- Lower half of a drone's folding arm: hinge, motor bed and landing leg.
- Datum: rotor axis at motor height; x outward, z up. Ground is at z -35.6.
- Hinge at x -70: a post on a shelf at z -2.8, 9.5 mm high, tapering from 4.8 mm at its foot to 4.6 mm at its top. Three teeth on the shelf, radius 3.3 to 5.3, are 0.7 high with 8° crests and 7.5° flanks, at 55.5°, 175.5° and 295.5° from the open arm. It folds 111° anticlockwise, seen from above, and must press on its stop at both ends.
- Spring round the hinge: 6.7 mm outside, upper end at z 9.4, 20 N at 5.6 mm length.
- Arm top: meets at z 0, but at z 2 round the hinge, inward of x -65.4. It has 2.6 mm spigots, 0.6 mm high at (12.2, 0) and (-8.3, -8.9) and 0.3 mm high at (-57, 0). A 1.4 mm tapping screw goes up into each from below.
- Motor: 8 mm can, x -26.5 to -10.5. Bush: 4.8 x 2.8 mm, top at z -1.85.
- Lamp board: 15 x 4.6 x 1 mm, at x -43 on the -y side.
- Lamp's lens: a 15.3 mm pane in the -y wall at x -43, with a 16.9 x 4 x 1 mm flange behind the wall.
- Four leads leave at the hinge; folding mustn't pull their ends.
- Guard pins: (12.3, ±3.35), under 1.5 mm.
- 100,000 a year.

The hinge decides this piece. A 7 mm sleeve turns on the post, and its top at z 3.8 carries the spring. Three grooves underneath take the teeth. The fold is 9° short of the 120° between teeth, so I make the grooves 17° wide: a tooth bears on one flank when open and on the other when folded, and the spring pushes the arm to its stop both times.

It is moulded in ABS with 1 mm walls. The beam is 2.6 mm deep, with a keel down to 5.2 mm under the motor and the start of its leads. Ribs bored to 7.9 mm grip the can, and end ribs stop it lengthwise. The bush is pressed into a 4.76 mm seat. The leg is a hollow, tapering hexagon, so it has no thick section that would sink.

A slit rib pinches the leads before they pass round the sleeve, so folding moves only the loop beyond it. Slots hold the lamp board upright, and an ear has two holes for the guard.

CAD program (CadQuery, mm):

```python
"""Front cover left."""

import math
import cadquery as cq

DRAFT, SHUT_OFF = 1, 3  # degrees: on walls, and on edges along which the two halves of a mould shut on each other
COVE = 0.5
ROOT_COVE = 0.3
CLEAR, HEAD_ROOM = 1.6, 3.0  # 1.4 tapping screws
ARM_LENGTH, ARM_HALF, ARM_LEVEL, SLEEVE_TOP, FOOT, COVER_WALL = 70, 5.8, 35.6, 3.8, 4.0, 1.0
FOLD = 111
ARM_WALL = 1.0
COVER_DEPTH = 2.6
KEEL_DEPTH = 5.2
KEEL_END = -34.5
SLOT_FIRST = -9.2
SLOT_PITCH = 6.6
SLOT_SIZE = (4.4, 1.5)
POD_R = 10.5
POD_DEPTH = 6.0
LUG_R = 12.2
LUG_ANGLES = (0, -133)
LUG_SEAT = -1.6
SPIGOT_D = 2.6
SPIGOT_HIGH = 0.6
EAR_END, EAR_HALF, GUARD_HOLE_D, GUARD_HOLE_AT = 14.7, 5.2, 1.5, (12.3, 3.35)
ROOT_SCREW_X, ROOT_SEAT, ROOT_SPIGOT = -57, -1.3, 0.3
SHRINK_PLAY = 0.2  # the pod's spigots locate an arm on its cover; the holes at the root are oblong by this much each way
LEG_D, LEG_X, LEG_REACH = 7.2, 6.0, 8.9
WINDOW_X, WINDOW_LONG, WINDOW_TOP = -43, 15.5, 1.4
LAMP_BOARD = (15, 4.6, 1.0)
LAMP_Y = -0.5
GRIP_X, GRIP_INSET, GRIP_PINCH, GRIP_MOUTH, LAMP_LEAD, MOTOR_LEAD = -52.5, 2.3, 0.1, 0.4, 0.6, 0.8
ROOT_R, ROOT_FLOOR, ROOT_BAND, SHELF_GAP = 5.8, -1.05, 4.6, 0.2
HINGE_POST_D, HINGE_POST_HIGH, HINGE_PLAY, SLEEVE_D, SLEEVE_GRIP = 4.6, 9.5, 0.15, 7.0, 1.8
CAM_TEETH = 3
CAM_HIGH = 0.7
CAM_CREST, CAM_FLANK = 8, 7.5
WIRE_GATE = (125, 205)
MOTOR_D = 8
MOTOR_L = 16
MOTOR_X = -10.5
CRADLES, MOTOR_PINCH = (-12.5, -19.1), 0.1  # the ribs of arm and cover pinch the can
GEAR_FROM = -1.77
BUSH_LONG = 2.8
SEAT_D, SEAT_WALL, SHAFT_WAY_D = 4.76, 1.2, 2.1  # each bush is pressed home on its seat's floor, which sets mesh and end play
LOWER_BUSH = GEAR_FROM - 0.08
LEAN = math.tan(math.radians(DRAFT))
CAM_SPARE = 360 / CAM_TEETH - FOLD  # so the teeth bear on one flank when open and on the other when folded


def polar(r, angle, origin=(0, 0)):
    return origin[0] + r * math.cos(math.radians(angle)), origin[1] + r * math.sin(math.radians(angle))


def rectangle(x0, x1, y0, y1):
    return [(x0, y0), (x1, y0), (x1, y1), (x0, y1)]


def inset(points, by):
    """An anticlockwise outline with every side moved inward."""
    moved = []
    for a, b, c in zip(points[-1:] + points[:-1], points, points[1:] + points[:1]):
        n, m = (cq.Vector(p[1] - q[1], q[0] - p[0], 0).normalized() for p, q in ((a, b), (b, c)))
        corner = cq.Vector(b[0], b[1], 0) + (n + m) * (by / (1 + n.dot(m)))
        moved.append((corner.x, corner.y))
    return moved


def outline(points, z=0):
    """A closed wire at height z."""
    return cq.Wire.makePolygon([cq.Vector(x, y, z) for x, y in points], close=True)


def stadium(x0, x1, half, z=0):
    return (
        cq.Workplane(origin=(0, 0, z))
        .moveTo(x0, -half)
        .lineTo(x1, -half)
        .threePointArc((x1 + half, 0), (x1, half))
        .lineTo(x0, half)
        .threePointArc((x0 - half, 0), (x0, -half))
        .close()
        .val()
    )


def ruled(*wires):
    return cq.Workplane(obj=cq.Solid.makeLoft(list(wires), True))


def drafted(points, root, tip, draft=DRAFT):
    """A prism that has its outline at the height root and narrows toward tip."""
    return ruled(outline(points, root), outline(inset(points, abs(tip - root) * math.tan(math.radians(draft))), tip))


def rib(points, root, tip):
    """A prism that has its outline at the tip and thickens toward root."""
    return drafted(points, tip, root, -0.6 * DRAFT)


def cone(r0, r1, high, at, z, way=1):
    return cq.Workplane(obj=cq.Solid.makeCone(r0, r1, high, cq.Vector(at[0], at[1], z), cq.Vector(0, 0, way)))


def pin(d, root, tip, at=(0, 0)):
    """A boss or cored hole, d across at its tip, that widens toward root."""
    long = abs(tip - root)
    return cone(d / 2 + 0.6 * long * LEAN, d / 2, long, at, root, tip - root)


def lead_in(d, z, way, at=(0, 0), size=0.3):
    """The chamfer at the mouth of a bore that runs from z along way."""
    return cone(d / 2 + size, d / 2 - 0.1, size + 0.1, at, z, way)


def rod(d, z0, z1, at=(0, 0)):
    return cq.Workplane(origin=(at[0], at[1], z0)).circle(d / 2).extrude(z1 - z0)


def bar(d, x0, x1):
    return cq.Workplane("YZ", origin=(x0, 0, 0)).circle(d / 2).extrude(x1 - x0)


def block(x0, x1, y0, y1, z0, z1):
    return cq.Workplane(origin=(x0, y0, z0)).box(x1 - x0, y1 - y0, z1 - z0, centered=False)


def oblong(d, z0, z1, x):
    """A cored hole on an arm's centre line, d across at z1, that is drawn out along the arm."""
    return ruled(*[stadium(x - SHRINK_PLAY, x + SHRINK_PLAY, d / 2 + 0.6 * abs(z1 - z) * LEAN, z) for z in (z0, z1)])


def cam_teeth(inner, outer, crest, high):
    """The grooves that take the teeth on a shelf. Their flanks are screw faces."""
    def plan(z):
        half = crest / 2 + CAM_FLANK * (CAM_HIGH - z) / CAM_HIGH
        return outline([polar(inner, -half), polar(outer, -half), polar(outer, half), polar(inner, half)], z)

    return [ruled(plan(0), plan(high)).rotate((0, 0, 0), (0, 0, 1), 180 + 360 * k / CAM_TEETH) for k in range(CAM_TEETH)]


def lead_stack():
    """An arm's leads lie one on another, the lamp's lowest: each one's diameter and the height of its middle."""
    leads = [LAMP_LEAD] * 2 + [MOTOR_LEAD] * 2
    return [(d, sum(leads[:k]) + d / 2) for k, d in enumerate(leads)]


def stack_high():
    return sum(d for d, _ in lead_stack()) + GRIP_MOUTH


def lead_slit(at):
    """A slit along X with a flared mouth, into which the leads are pressed from above."""
    half = [((d - GRIP_PINCH) / 2, z) for d, middle in lead_stack()[::2] for z in (middle - d / 2, middle + 1.4 * d)]
    half += [(half[-1][0] + 0.25, stack_high()), (half[-1][0] + 0.25, stack_high() + 1)]
    return cq.Workplane("YZ", origin=at).polyline(half + [(-y, z) for y, z in reversed(half)]).close().extrude(1, both=True)


def beam(wall, z0, z1, lean):
    """An arm's plan with its round root, from z0 up to z1. Its sides lean in by lean for each millimetre upward."""
    return ruled(*[stadium(-ARM_LENGTH, 0, ARM_HALF - wall - z * lean, z) for z in (z0, z1)])


def root_band(z0, z1):
    """Round the hinge the seam steps up, so that the leads lie wholly in the cover. The step is rounded, for the arm bends most there."""
    band = drafted(rectangle(-ARM_LENGTH - 25, ROOT_BAND - ARM_LENGTH, -25, 25), z0, z1, SHUT_OFF)
    return band.faces(">Z").edges(">X").fillet(2 * COVE)


def wire_gate():
    root = (-ARM_LENGTH, 0)
    return drafted([root, *[polar(30, angle, root) for angle in WIRE_GATE]], ROOT_FLOOR, 9, -DRAFT)


def keel(wall=0.0):
    """The bulge under a motor, or the room a wall inside it. Its sides and its end slope at 45 degrees."""
    half, drop, crease = ARM_HALF - COVER_DEPTH * LEAN, KEEL_DEPTH - COVER_DEPTH, 0.42 * wall
    return ruled(
        outline(rectangle(KEEL_END + crease, 0, 0.02 + crease - half, half - crease - 0.02), wall - COVER_DEPTH),
        outline(rectangle(KEEL_END + drop + crease, 0, drop + crease - half, half - drop - crease), wall - KEEL_DEPTH),
    )


def leg(wall=0.0):
    def hexagon(d, x, z):
        return outline([polar(d / 2 - 1.1 * wall, 30 + 60 * k, (x, 0)) for k in range(6)], z)

    return ruled(hexagon(LEG_D, LEG_X, 0.1 + wall - POD_DEPTH), hexagon(FOOT, LEG_REACH - FOOT / 2, 1.2 * wall - ARM_LEVEL))


def channel(wall, top):
    """A cover's beam with its keel, or the room a wall inside it."""
    if not wall:
        return beam(0, -COVER_DEPTH, top, -LEAN).union(keel())
    return beam(wall, -KEEL_DEPTH, top, -LEAN).intersect(block(-90, 0, -9, 9, wall - COVER_DEPTH, top).union(keel(wall)))


def cover_skin(wall=0.0):
    """The lower half of an arm with its keel, pod cup and leg, or a skin that lies within its walls."""
    cup = (
        cq.Workplane("XZ")
        .polyline([
            (0, wall - POD_DEPTH),
            (POD_R - 0.6 - 0.7 * wall, wall - POD_DEPTH),
            (POD_R - wall - (POD_DEPTH - 0.5) * LEAN, 0.5 + 0.7 * wall - POD_DEPTH),
            (POD_R - wall + wall * LEAN, wall),
            (0, wall),
        ])
        .close()
        .revolve(360, (0, 0, 0), (0, 1, 0))
    )
    return channel(wall, wall).union(cup).union(leg(wall))


def cover_rooms():
    """The rooms to be cored out, with all their corners rounded but those of their mouths."""
    wall = COVER_WALL
    cup = cone(POD_R - wall + (wall - POD_DEPTH) * LEAN, POD_R - wall + wall * LEAN, POD_DEPTH, (0, 0), wall - POD_DEPTH)
    bend = (KEEL_END + 0.42 * wall, 0, wall - COVER_DEPTH)
    trough = channel(wall, 9).edges(cq.selectors.NearestToPointSelector(bend)).fillet(2 * COVE)

    def sharp(edge):
        # the sides run smoothly into the round root, and the floor into the keel's end
        at = edge.Center()
        return abs(at.x + ARM_LENGTH) > 0.01 and not (abs(at.y) < 0.01 and abs(at.x - bend[0]) < 1)

    return [
        trough.edges("not >Z").filter(sharp).fillet(COVE),
        cup.faces("<Z").edges().fillet(COVE),
        leg(wall).edges("not >Z").fillet(ROOT_COVE),
    ]


def build_cover():
    root, seat, floor = (-ARM_LENGTH, 0), LOWER_BUSH, COVER_WALL - COVER_DEPTH
    lugs = [polar(LUG_R, angle) for angle in LUG_ANGLES]
    lug_x, lug_y = lugs[1]
    lug = ruled(*[stadium(lug_y, -ARM_HALF, HEAD_ROOM / 2 + 0.95 + z * LEAN, z) for z in (0, -4)])
    ear = [(7, -EAR_HALF), (EAR_END - 1, -EAR_HALF), (EAR_END, 1 - EAR_HALF), (EAR_END, EAR_HALF - 1), (EAR_END - 1, EAR_HALF), (7, EAR_HALF)]
    cover = (
        cover_skin()
        .union(lug.rotate((0, 0, 0), (0, 0, 1), 90).translate((lug_x, 0, 0)))
        .union(drafted(ear, 0, -4))
        .union(beam(0, 0, 9, LEAN).intersect(root_band(0, SLEEVE_TOP - SLEEVE_GRIP)))
    )
    for room in cover_rooms():
        cover = cover.cut(room)

    # inside: bush boss, motor cradles and stops, screw post, the pad over the cam's grooves
    cover = cover.union(pin(SEAT_D + 2 * SEAT_WALL, 0.5 - POD_DEPTH, seat - 0.2))
    inside = cover_skin(ARM_WALL / 2)
    for x in (MOTOR_X + 0.5, *CRADLES):
        cover = cover.union(rib(rectangle(x - 0.55, x + 0.55, -ARM_HALF, ARM_HALF), -KEEL_DEPTH, 0).intersect(inside))
    stop = rib(rectangle(MOTOR_X - MOTOR_L - 1.35, MOTOR_X - MOTOR_L + 1, -ARM_HALF, ARM_HALF), -KEEL_DEPTH, 0)
    cover = (
        cover.union(stop.intersect(inside))
        .union(rod(HEAD_ROOM + SHRINK_PLAY + 1.8, floor - 0.2, 0, (ROOT_SCREW_X, 0)))
        .union(block(root[0] - 7, ROOT_SCREW_X, -7, 7, floor - 0.2, ROOT_FLOOR).intersect(inside))
    )

    # a slit rib pinches the leads, so that folding doesn't pull on their ends
    grip_y = ARM_HALF - GRIP_INSET
    cover = (
        cover.union(rib(rectangle(GRIP_X - 0.45, GRIP_X + 0.45, grip_y - 1.3, ARM_HALF - ARM_WALL - 0.12), floor - 0.2, ROOT_FLOOR + stack_high()))
        .union(block(GRIP_X - 0.5, GRIP_X + 0.5, grip_y, ARM_HALF - ARM_WALL / 2, floor - 0.2, 0))
        .cut(lead_slit((GRIP_X, grip_y, ROOT_FLOOR)))
        .cut(wire_gate())
    )

    # the sleeve that turns on the hinge's post and carries the spring, and the cam's grooves
    shelf = -COVER_DEPTH - SHELF_GAP
    cover = (
        cover.union(pin(SLEEVE_D, ROOT_FLOOR - 0.2, SLEEVE_TOP, root).edges(">Z").chamfer(0.15))
        .cut(pin(HINGE_POST_D + HINGE_PLAY, shelf, shelf + HINGE_POST_HIGH, root))
        .cut(lead_in(HINGE_POST_D + HINGE_PLAY + 0.2, -COVER_DEPTH, 1, root))
    )
    for groove in cam_teeth(HINGE_POST_D / 2 - 0.3, ROOT_R + 0.5, CAM_CREST + CAM_SPARE, CAM_HIGH + 0.15):
        cover = cover.cut(groove.translate((root[0], root[1], shelf)))

    cover = (
        cover.cut(bar(MOTOR_D - MOTOR_PINCH, MOTOR_X - MOTOR_L - 0.15, MOTOR_X))
        .cut(bar(4.2, MOTOR_X - 1, MOTOR_X + 2))
        .cut(bar(5.4, MOTOR_X - MOTOR_L - 2, MOTOR_X - 1))
        .cut(rod(SEAT_D, seat - BUSH_LONG, seat))
        .cut(lead_in(SEAT_D, seat - 0.2, -1, size=0.2))
        .cut(rod(SHAFT_WAY_D, -POD_DEPTH, seat))  # a pin backs the shaft through here while its hub is pressed on
        .cut(oblong(SPIGOT_D + 0.2, 1, -ROOT_SPIGOT, ROOT_SCREW_X))
        .cut(oblong(CLEAR, 1, ROOT_SEAT, ROOT_SCREW_X))
        .cut(rod(HEAD_ROOM + SHRINK_PLAY, -COVER_DEPTH - 1, ROOT_SEAT, (ROOT_SCREW_X, 0)))
    )
    for at in lugs:
        cover = (
            cover.cut(pin(HEAD_ROOM, -POD_DEPTH - 1, LUG_SEAT, at))
            .cut(rod(CLEAR, -3, 1, at))
            .cut(rod(SPIGOT_D + 0.1, -SPIGOT_HIGH, 1, at))
        )
    for side in (1, -1):
        cover = cover.cut(pin(GUARD_HOLE_D, -5, 1, (GUARD_HOLE_AT[0], side * GUARD_HOLE_AT[1])))
    cover = cover.cut(
        cq.Workplane(origin=(0, 0, -KEEL_DEPTH))
        .pushPoints([(SLOT_FIRST - 3.1 * SLOT_PITCH, side * 1.5) for side in (1, -1)])
        .slot2D(3.4, SLOT_SIZE[1])
        .extrude(COVER_WALL)
    )

    # the window, and ribs that hold the lens and the lamp board
    half_window, half_board = WINDOW_LONG / 2, LAMP_BOARD[0] / 2
    cover = (
        cover.cut(block(WINDOW_X - half_window, WINDOW_X + half_window, -ARM_HALF - 1, -ARM_HALF + ARM_WALL + 0.1, -COVER_DEPTH - 1, WINDOW_TOP))
        .cut(block(WINDOW_X - half_window - 0.8, WINDOW_X + half_window + 0.8, ARM_WALL - ARM_HALF + 0.03, 2.15 - ARM_HALF, floor, 0))
    )
    for x in (WINDOW_X - half_board, WINDOW_X + half_board):
        cover = cover.union(block(x - 1.1, x + 1.1, 2.15 - ARM_HALF, LAMP_Y + 1, floor - 0.2, 1))
    return cover.cut(block(WINDOW_X - half_board - 0.1, WINDOW_X + half_board + 0.1, LAMP_Y - LAMP_BOARD[2] - 0.1, LAMP_Y + 0.1, floor, 2))


result = build_cover()
```
